Design the tyre for the driven wheels of an indoor rack carrier; the axle runs 92.5 mm above smooth concrete. It sits on an iron hub 50 mm wide, whose rim is 150 mm in diameter at both edges and has a square-shouldered crown of 170 mm over the middle 40 mm. Each wheel carries 3 kN, passes up to 130 Nm, rolls at 0.8 m/s loaded and 1.8 m/s empty, and often turns on the spot; 600 are needed a year.

Turning on the spot scrubs the tyre, and 3 kN would flatten a soft one, so I choose a polyurethane of 92 Shore A. It is moulded straight round the blasted and primed hub, which saves a press fit and a separate ring.

The axle height fixes the outside at 185 mm. That leaves 7.5 mm over the crown, thin enough to stay stiff under load. At both edges the material reaches down to the 150 mm rim in bands 5 mm wide, so the crown's shoulders hold it sideways even if the bond starts to lift.

The bond does its work above the patch that touches the floor, not all round the crown. At 130 Nm the floor pushes with 130 / 0.0925 = 1.4 kN. With a patch about 20 mm long and the crown 40 mm wide, that is 1.4 kN over about 800 mm², or 1.8 MPa. A good bond of polyurethane to blasted and primed iron takes some 10 MPa, so it holds, but only if blasting and priming are done with care. The outer edges get a 3 mm radius, so they don't chip on floor joints, and 44 mm of flat tread remain.

The model, in OpenSCAD:

```openscad
// Tread, about the axle as z. z = 0 is the face by which the hub is bolted to its gearbox: 31 mm from the tread's inner edge, 19 mm from its outer one.

$fn = 240;

RAIL_Y = 350;
WHEEL_D = 185;
WHEEL_W = 50;
WHEEL_Y = 415;
HUB_D = 150;
REDUCER_OUT = 46;

HUB_FACE = WHEEL_Y - RAIL_Y - REDUCER_OUT;
HUB_BACK = HUB_FACE - WHEEL_W;
CROWN_D = 170;  // the tread wraps round a blasted and primed crown of the rim
FLANK = 5;
FILLET = 3;
eps = 0.01;

rotate_extrude()
    difference() {
        offset(r = FILLET) offset(delta = -FILLET)
            translate([0, HUB_BACK])
                square([WHEEL_D / 2, WHEEL_W]);

        // bore
        translate([-eps, HUB_BACK - eps])
            square([HUB_D / 2 + eps, WHEEL_W + 2 * eps]);

        // crown
        translate([HUB_D / 2 - eps, HUB_BACK + FLANK])
            square([(CROWN_D - HUB_D) / 2 + eps, WHEEL_W - 2 * FLANK]);
    }
```
